This plate is the underside of a small quadcopter's frame. It joins four arms, a battery nose and a tail camera. Five are needed a year, for dry outdoor use.

Datum: middle of the rotors, x across, y to the tail.

- Arms: 19 mm wide, 38.3 degrees from the x axis, lying on top. M3 screws at (±7, ±6), (±15.25, ±15.25) and (±24.5, ±17.5).
- Camera mount: M3 at (±16.5, 40.5) and (±16.5, 49.5). Its cheeks are 42.6 mm apart inside, and its wall starts at y 55.
- A 5/32 inch (4 mm) ball-end key rises at 20 degrees on the centreline to a screw head at y 54, 5.5 mm above the plate's underside.
- Nose part on top: M3 at (±12, -114.5).
- A battery guard's tongue, 14 x 1.5 mm, slides up through the plate at y -110.75.
- Battery below, 35 x 72 mm, centred at y -72.
- Loads: 9 N down at y -72 and at y 91; 10 N up at each motor (±100, ±79).
- Low mass matters.

The camera bends this plate hardest. Beside the first mount holes 12.4 mm of the two prongs is left: 9 x (91 - 40.5) / (12.4 x 2² / 6) = 55 MPa, even if this plate carried it alone. 7075-T6 bears that, with a reserve for crashes.

The outline is flat, so it is routed from 2 mm sheet in one set-up with all 18 holes, 3.3 mm each. Ears run 42 mm out along each arm to support it beyond its last screw.

The tail is two prongs, 42 mm over both, with 0.3 mm play in the mount each side. The fork starts at y 31 because of the key. It crosses the underside 5.5 / tan 20° = 15.1 mm ahead of the screw head, and as it turns, its corners, 4.6 mm across, take 2.3 / sin 20° = 6.7 mm more. That reaches y 32.2: on a fork that starts at y 33 the key would rub, 0.8 mm short of room, while y 31 leaves it 1.2 mm along the plate. The prongs' root bears 9 x (91 - 31) / (19 x 2² / 6) = 43 MPa, still less than beside the mount holes.

Four windows lighten the nose and leave crossing bars. A slot 17 x 3 mm lets the guard's tongue slide.

CAD program (CadQuery, mm):

```python
"""Lower plate."""

import math
import cadquery as cq

MOTOR_X, MOTOR_Y = 100, 79
ARM_ANGLE = math.degrees(math.atan2(MOTOR_Y, MOTOR_X))
PLATE_T = 2
ARM_W = 19
WAIST_W, EAR_REACH = 57, 42
BODY_W, TAIL_Y, NOSE_Y, NOSE_W, TAPER_Y = 42, 54.5, -119, 37, -110
FORK_W = 23
KEY_FORK_Y = 31  # root of the tail's fork, which the key to the camera's screw passes through
M3_CLEAR = 3.3
OUTER_BOLT = (24.5, 17.5)
INNER_BOLT = (7, 6)
STACK_PITCH = 30.5
TRUSS_Y, TRUSS_APEX, TRUSS_BASE, TRUSS_W, TRUSS_BAR = -88, 4, 21, 23, 5
BATTERY_Y = -72
GUARD_T = 1.5
GUARD_ROOM = 76
GUARD_TONGUE_W = 14
GUARD_SLOT_W = 3
GUARD_SLOT_Y = BATTERY_Y - (GUARD_ROOM + GUARD_T) / 2
CARRIER_BOLTS = [(12, -114.5)]
MOUNT_BOLTS = [(16.5, 40.5), (16.5, 49.5)]


def turned(x, y, angle):
    a = math.radians(angle)
    return x * math.cos(a) - y * math.sin(a), x * math.sin(a) + y * math.cos(a)


def both_sides(points):
    return [(side * x, y) for x, y in points for side in (1, -1)]


def four_ways(points):
    return [(x, end * y) for x, y in both_sides(points) for end in (1, -1)]


def mirrored(corners):
    """A whole outline from its half on the +x side."""
    return corners + [(-x, y, r) for x, y, r in reversed(corners) if x]


def rounded(corners):
    """A plate through corners (x, y, radius)."""
    body = cq.Workplane("XY").polyline([(x, y) for x, y, _ in corners]).close().extrude(PLATE_T)
    for x, y, radius in corners:
        if radius:
            body = body.edges(cq.selectors.NearestToPointSelector((x, y, PLATE_T / 2))).fillet(radius)
    return body


STACK_HOLES = four_ways([(STACK_PITCH / 2, STACK_PITCH / 2)])
INNER_HOLES, OUTER_HOLES = four_ways([INNER_BOLT]), four_ways([OUTER_BOLT])


def arm_edge(x, side):
    """The y at which a rear arm's outer (side -1) or inner (side 1) edge crosses x."""
    return x * math.tan(math.radians(ARM_ANGLE)) + side * ARM_W / 2 / math.cos(math.radians(ARM_ANGLE))


def ears():
    """The corners of the plate's +x side, from the ear under the front arm, through the waist, to the ear under the rear arm."""
    rear = [(WAIST_W / 2, arm_edge(WAIST_W / 2, -1), 8), (*turned(EAR_REACH, -ARM_W / 2, ARM_ANGLE), 4), (*turned(EAR_REACH, ARM_W / 2, ARM_ANGLE), 2)]
    return [(x, -y, r) for x, y, r in rear[::-1]] + rear


def tail(root):
    """The corners of the plate's +x prong, back to the fork's root."""
    return [(BODY_W / 2, TAIL_Y, 1.5), (FORK_W / 2, TAIL_Y, 1.5), (FORK_W / 2, root, 4)]


apex, base, crotch = TRUSS_Y - TRUSS_APEX, TRUSS_Y - TRUSS_BASE, arm_edge(BODY_W / 2, 1)
spread = TRUSS_W / 2 / (apex - base)
bar = TRUSS_BAR * math.hypot(1, spread)
reach = (TRUSS_W / 2 - bar / 2) / spread

plate = rounded(mirrored([(NOSE_W / 2, NOSE_Y, 3), (BODY_W / 2, TAPER_Y, 10), (BODY_W / 2, -crotch, 2), *ears(), (BODY_W / 2, crotch, 2), *tail(KEY_FORK_Y)]))
plate = plate.cut(rounded(mirrored([(0, apex, 1.5), (TRUSS_W / 2 - 1, base + 1.5, 1.5)])))  # the truss: a window ahead of its crossing
for side in (1, -1):  # and one at each side of it
    plate = plate.cut(rounded([(side * bar / 2, TRUSS_Y, 1.5), (side * TRUSS_W / 2, TRUSS_Y - reach, 1.5), (side * TRUSS_W / 2, TRUSS_Y + reach, 1.5)]))
plate = plate.cut(rounded(mirrored([(0, TRUSS_Y + TRUSS_APEX, 1.5), (TRUSS_W / 2 - 1, TRUSS_Y + TRUSS_BASE - 1.5, 1.5)])))  # its rear window

result = (
    plate
    .pushPoints([(0, GUARD_SLOT_Y)])
    .slot2D(GUARD_TONGUE_W + GUARD_SLOT_W, GUARD_SLOT_W)
    .cutThruAll()
    .pushPoints([*INNER_HOLES, *OUTER_HOLES, *STACK_HOLES, *both_sides(CARRIER_BOLTS + MOUNT_BOLTS)])
    .circle(M3_CLEAR / 2)
    .cutThruAll()
)
```
